Behind the lens of a small spotlight sits a round LED board. It needs something to carry it, cool it and close the lamp. Positions are from the lamp's centreline.
- Lamp body: cast aluminium, open at the rear, 46 x 46 mm with 4 mm corners; M3 threads at ±18, ±18 mm
- LED board: 36 mm across, 1 mm thick, flat against the inner side; held by two M3 x 4 mm screws at (0, ±14), which must not stick out behind
- The cable plugs into the board from behind at (-12, 0) and needs an opening of 7 x 8 mm
- Heat: up to 1.5 W, to be passed to the body
- The lamp is removed as a whole for service, and the board comes out with this part

The board has to lie flat on metal that also touches the body, so a plain plate does the job. Heat spreads from the board across the plate and into the casting's rim.

I make it 3 mm thick. The 4 mm screws pass through the 1 mm board and have 3 mm left, so they end flush with the back and still hold in six turns of M3 thread. A thinner plate would leave them standing out.

The outline follows the body, 46 mm square with 4 mm corners. Four 3.4 mm clearance holes at the corners let the plate settle on the casting. The plug's window is 7 x 8 mm with rounded corners.

Everything is a flat contour, so it is laser cut from 5052-H32 sheet with no tooling. Only the two board holes are tapped afterwards.

CAD program (build123d, mm):

```python
"""Lamp back."""

from build123d import *

CUT, SIDES = Mode.SUBTRACT, (1, -1)
CLEAR = {3: 3.4, 4: 4.5, 5: 5.5}
lamp_w = 46
lamp_r = 4
lamp_back_t = 3
led_holes = [(0, s * 14) for s in SIDES]
lamp_plug_x, lamp_plug_window = -12, (7, 8)  # for a JST PH socket under the board
lamp_screws = [(sx * 18, sy * 18) for sx in SIDES for sy in SIDES]

with BuildPart() as part:
    with BuildSketch():
        RectangleRounded(lamp_w, lamp_w, lamp_r)
        with Locations((lamp_plug_x, 0)):
            RectangleRounded(*lamp_plug_window, 1, mode=CUT)
        with Locations(*lamp_screws):
            Circle(CLEAR[3] / 2, mode=CUT)
        with Locations(*led_holes):
            Circle(1.5, mode=CUT)
    extrude(amount=lamp_back_t)

result = part.part
```
